A fire hose reel lies flat on a robot's deck and turns about an upright axis. This part is its floor. Use the reel's axis as datum.

- Below: a hub with a 59.8 mm spigot, a 140 mm flange and six M8 threads on a 56 mm radius, the first at 111 degrees.
- Above: an aluminium drum, 470 mm outside and 2 mm thick, stands on it. Two pipe clamps with 15 × 68 mm feet stand inside at (100, −110) and (165, −110), long side along y.
- It carries 20 m of 38 mm hose in two layers round the drum, about 25 kg when full, and passes 120 N m from the hub. The hose's coupling lies along the drum and reaches 285 mm from the axis; the outer layer crosses it.
- Water collects inside the drum and must run out.
- A fixed post stands 335 mm from the axis.
- Yearly need: 20.

Two layers of 38 mm hose on a 235 mm drum radius reach 311 mm, or 323 where the outer one crosses the coupling, and the nearest fixed post is at 335. I make the disc 650 mm across, so it holds the outer layer with 14 mm to spare, but only 2 at the coupling, and clears the post by 10.

The material is 5052-H32 sheet, 5 mm thick, laser cut, because drum and clamps are welded to it. The drum then stiffens the disc where the hose's weight hangs over. Torque is no problem: 120 N m over six M8 at 56 mm is about 360 N each.

A 60 mm bore centres the disc on the hub's spigot. Five 70 mm drain holes on a 165 mm radius let the water out. They lie between the hub's flange and the drum, and at 72 degree steps from the x axis they miss both clamp feet. The whole part is one flat blank, powder coated after welding. The bore is masked for that: a coat of 0.08 mm would take 0.16 of its 0.2 mm play on the spigot, and the laser's tolerance can take the rest.

CAD program (FreeCAD, mm):

```python
"""Bottom cheek."""

import math
import FreeCAD as App
import Part
from FreeCAD import Vector

CLEAR = {3: 3.4, 4: 4.5, 5: 5.5, 6: 6.6, 8: 9, 10: 11, 12: 13.5}
CHEEK_D = 650
BOTTOM_CHEEK_T = 5
HUB_D = 60
HUB_BOLT_R = 56
HUB_BOLTS = 6
ELBOW_ANGLE = 141


def polar(radius, angle, about=(0, 0)):
    return about[0] + radius * math.cos(math.radians(angle)), about[1] + radius * math.sin(math.radians(angle))


def circle_of(radius, count, start=0):
    return [polar(radius, start + k * 360 / count) for k in range(count)]


def holes(d, places):
    """Round holes through the cheek."""
    return [Part.makeCylinder(d / 2, BOTTOM_CHEEK_T + 2, Vector(x, y, -1)) for x, y in places]


HUB_SCREWS = circle_of(HUB_BOLT_R, HUB_BOLTS, ELBOW_ANGLE - 30)  # the first at 111 degrees

part = Part.makeCylinder(CHEEK_D / 2, BOTTOM_CHEEK_T)
part = part.cut(
    holes(HUB_D, [(0, 0)])
    + holes(CLEAR[8], HUB_SCREWS)
    + holes(70, circle_of(165, 5))  # drains
)

result = part
Part.show(result)
```
